To push 15.2 mm steel strand up a drilled hole, a rig squeezes it between a driven roller and this free one. The free roller's axis lies 58 mm from the strand's centre line when closed; the driven roller's axis is 58 mm away on the other side, and its rim has a radius of 54 mm. The free roller turns on a 25 mm hardened dowel between two fork cheeks 39 mm apart. A cylinder presses it on with 6.9 kN, and can move it 1.5 mm further in than a sound strand allows. The strand must be pushed with 2 kN, at up to 200 rpm, wet and with cement about. Twenty are needed yearly.

A plain rim would touch the strand at one point and let it wander. I cut a groove 13 mm wide, narrower than the strand, which then wedges on the two edges. With a rim radius of 54 mm the edges lie 4 mm from the strand's centre line, and √(4² + 6.5²) = 7.6 mm is just the strand's radius.

The wedge raises the force on each edge to 6.9 / 2 x 7.6 / 4 = 6.6 kN. With the same grip at the driven roller, 2 kN needs a friction of only 0.15. The groove is 6 mm deep, so the strand never reaches its floor. The rims stay 8 mm apart, enough for the extra 1.5 mm.

The edges would soon round off in soft steel, so the roller is 42CrMo4, turned and hardened, with its bore ground to 32 H7 afterwards. At 37 mm wide it has 1 mm free at each cheek.

A hardened bore straight on the hardened dowel, at 6900 / (25 x 37) = 7.5 N/mm² and 0.26 m/s with no way for grease, would score and seize in cement water. So the bore takes a pressed-in phosphor bronze bush, 37 mm long and finished in place to 25.1 mm inside, with a grease groove 4 mm wide and 1 mm deep round its middle. The groove leaves 33 mm to carry the load: 6900 / (25 x 33) = 8.4 N/mm², and 8.4 x 0.26 = 2.2 N/mm² x m/s, where greased bronze takes about 2.8.

The fork and the feeder shut the roller in, so no grease gun could reach a nipple on it. The grease comes through the dowel, which stands still. I ask the dowel's designer for one of the same size, drilled before it is hardened: a 4 mm way from a flush M6 grease nipple in its end to its middle, and out on the side away from the strand, where the bush doesn't press. I ask the designer of the feeder's cover for a 20 mm hole over that end, in line when the rollers are closed on a strand, and too small to let the dowel out. The bush needs both, and grease every shift, which also drives the cement water out.

The part in OpenSCAD (millimetres):

```openscad
// Strand pinch roller.

$fn = 180;

SMALL_PIN = 25;

FEEDER_GAP = 65;
PINCH = 58;  // each roller's axis from the line
CHEEK_T = 12;
STRAND_GROOVE = [PINCH - 4, 13];
PINCH_BUSH_T = 3.5;  // wall of the pressed-in bronze bush, which is greased through the dowel
PINCH_BORE = SMALL_PIN + 2 * PINCH_BUSH_T;  // H7, ground after hardening

// A round piece about z from its half section [radius, z].
module turned(profile) {
    rotate_extrude()
        polygon(profile);
}

module feed_roller(bore, r, groove, w) {
    root = PINCH - 10;
    near = (w - groove) / 2;
    far = (w + groove) / 2;
    turned([
        [bore / 2, 0], [r - 1, 0], [r, 1],
        [r, near], [root, near], [root, far], [r, far],
        [r, w - 1], [r - 1, w], [bore / 2, w]
    ]);
}

feed_roller(PINCH_BORE, STRAND_GROOVE[0], STRAND_GROOVE[1], FEEDER_GAP - 2 * CHEEK_T - 4);
```
